- Holds the end of a robot's cable conduit and its signal lamp, on top of the column and under a sheet hood.
- Datum: the column's top plate (height 0) and its centre plane; distances are behind the swing axis.
- Top plate: ends 283 mm back; two M6 threads at 274 mm, 36 mm each side of centre.
- Conduit fitting: M50 thread, pointing straight back, centre 39 mm up. Its nut is 60 mm across flats and 8 mm thick.
- Lamp: upright M12 x 1 stem, 215 mm back, shoulder 80 mm up, 0.17 kg.
- Hood: rear wall inside at 284 mm; roof 101 mm up there, rising forward.
- A belt pulley turns 160 mm back and 70 mm to the right, up to 63 mm high.
- The swinging conduit may tug with 100 N.
- 300 a year.

Conduit and lamp need one upright face and one level face, so a single strip folded to a Z carries both. It is 3 mm S235, 92 mm wide, laser cut with its holes and bent twice.

The foot points backward, where its two M6 screws can be reached with the hood off. The wall stands 251 mm behind the axis. Between top plate and shelf it has 77 mm of clear height, because the M50 nut measures 69 mm over its corners and has to turn there. The shelf runs forward to 195 mm, short of the pulley, and carries the lamp in a 13.5 mm hole with an M12 x 1 nut welded underneath. One spanner on the lamp is then enough.

A 100 N tug at 39 mm height bends the foot's edge with 100 x 37.5 / (92 x 3² / 6) = 27 MPa. The bracket is zinc plated after welding.

CAD program (OpenSCAD, mm):

```openscad
// Conduit bracket. The origin lies on the swing axis, 624 mm below the upper face of the column's top plate; x points right, y forward and z up.

$fn = 96;
eps = 0.01;

CLEAR_6 = 6.6;
CLEAR_12 = 13.5;
LIGHT_T = 3;
CONDUIT_THREAD = 50;
COLUMN_H = 604;
PLATE = 20;
COLUMN_TOP = COLUMN_H + PLATE;
TOP_Y = -283;
ENTRY_Y = -251;
ENTRY_Z = 663;
ENTRY_SCREWS = [[-36, -274], [36, -274]];
LAMP_Y = -215;
LAMP_Z = 704;
WIDTH = 92;

// Points on an arc about c, from angle a to angle b.
function arc(c, r, a, b, n = $fn / 4) =
    [for (i = [0 : n]) c + r * [cos(a + (b - a) * i / n), sin(a + (b - a) * i / n)]];

// The section of the folded sheet, in y and z; bends have an inner radius r.
module folded(t, r = LIGHT_T) {
    start = TOP_Y + 1;
    end = LAMP_Y + 20;
    low = [ENTRY_Y - t - r, COLUMN_TOP + t + r];
    high = [ENTRY_Y + r, LAMP_Z - t - r];
    polygon(concat(
        [[start, COLUMN_TOP]],
        arc(low, r + t, -90, 0),
        arc(high, r, 180, 90),
        [[end, LAMP_Z - t], [end, LAMP_Z]],
        arc(high, r + t, 90, 180),
        arc(low, r, 0, -90),
        [[start, COLUMN_TOP + t]]
    ));
}

// A hole that goes down from z = 0.
module hole(d, depth) {
    translate([0, 0, -depth - eps])
        cylinder(d = d, h = depth + 2 * eps);
}

difference() {
    rotate([90, 0, 90])
        linear_extrude(WIDTH, center = true)
            folded(LIGHT_T);

    translate([0, ENTRY_Y, ENTRY_Z])
        rotate([-90, 0, 0])
            hole(CONDUIT_THREAD + 0.5, LIGHT_T);

    for (p = ENTRY_SCREWS)
        translate([p.x, p.y, COLUMN_TOP + LIGHT_T])
            hole(CLEAR_6, LIGHT_T);

    translate([0, LAMP_Y, LAMP_Z])
        hole(CLEAR_12, LIGHT_T);
}
```
